Please design the seal between a drone's hull and its lift-off canopy. It must keep out rain and dust to IP54 and survive a canopy change at every battery swap, staying on the hull each time.

It lies in an oval channel round the hatch. At its floor the channel is 156.9 × 306.9 mm outside. Both its walls are ellipses, 7.5 mm apart on the axes and about 7.1 mm at the narrowest between them; it is 3.5 mm deep. The canopy's rim is a plain edge about 2 mm wide, 155.7 × 305.7 mm outside, and comes to rest 2.1 mm above the channel's floor. Four rubber latches press the canopy down with 40 N in all, and that force has to be enough to close the seal. We build 40 aircraft a year, with one seal each.

Forty newtons is little for a rim some 740 mm long, so the seal must be soft. I take closed-cell foam that needs 25 kPa to squeeze by a third: 740 × 2 mm × 0.025 MPa = 37 N, which the latches can give.

The sheet is 3 mm thick. At the canopy's resting height of 2.1 mm it is squeezed by 0.9 mm, or 30 per cent.

The ring is 156.7 × 306.7 mm outside and 7.3 mm wide on the axes. Its edges are ellipses like the channel's walls and narrow with them, so it drops into the channel with 0.1 mm to spare at each wall. The narrow rim lands on it 0.5 mm inside its outer edge.

It is laser-cut in one piece, so there is no joint to leak, and no tool to pay for. The sheet is self-adhesive on one side, which keeps the seal in the channel when the canopy comes off.

The part in FreeCAD (millimetres):

```python
"""Canopy gasket."""

from math import cos, radians, sin
import FreeCAD as App
import Part
from FreeCAD import Vector

HULL_X = 141
HULL_Y = 221
UPPER = ((HULL_X, 65, 1.75), (HULL_Y, 70, 2))
SEAM_H = 50
CREST = 0.6
RECESS_LEAN = 0.6
LAND = 7.5
GASKET_T = 3
BOND = 0.1


def half_size(profile, h, wall=0):
    """Half the hull's width or length at h from the arms' plane; with wall, that of the room inside."""
    size, close, power = profile
    ways = [radians(a) for a in range(0, 91, 3)]
    return min(size * (1 - ((h + wall * sin(a)) / close) ** power) ** (1 / power) - wall * cos(a) for a in ways)


def elliptic_plate(x, y):
    """A plate of the gasket's thickness with half axes x and y; y is the longer."""
    ellipse = Part.Ellipse(Vector(0, y, 0), Vector(-x, 0, 0), Vector(0, 0, 0))
    return Part.Face(Part.Wire(ellipse.toShape())).extrude(Vector(0, 0, GASKET_T))


SEAM_X, SEAM_Y = (half_size(p, SEAM_H) for p in UPPER)
LEDGE_IN = CREST + RECESS_LEAN
COAMING_IN = CREST + RECESS_LEAN + LAND

outer = elliptic_plate(SEAM_X - LEDGE_IN - BOND, SEAM_Y - LEDGE_IN - BOND)
inner = elliptic_plate(SEAM_X - COAMING_IN + BOND, SEAM_Y - COAMING_IN + BOND)
gasket = outer.cut(inner)

result = gasket
Part.show(result)
```
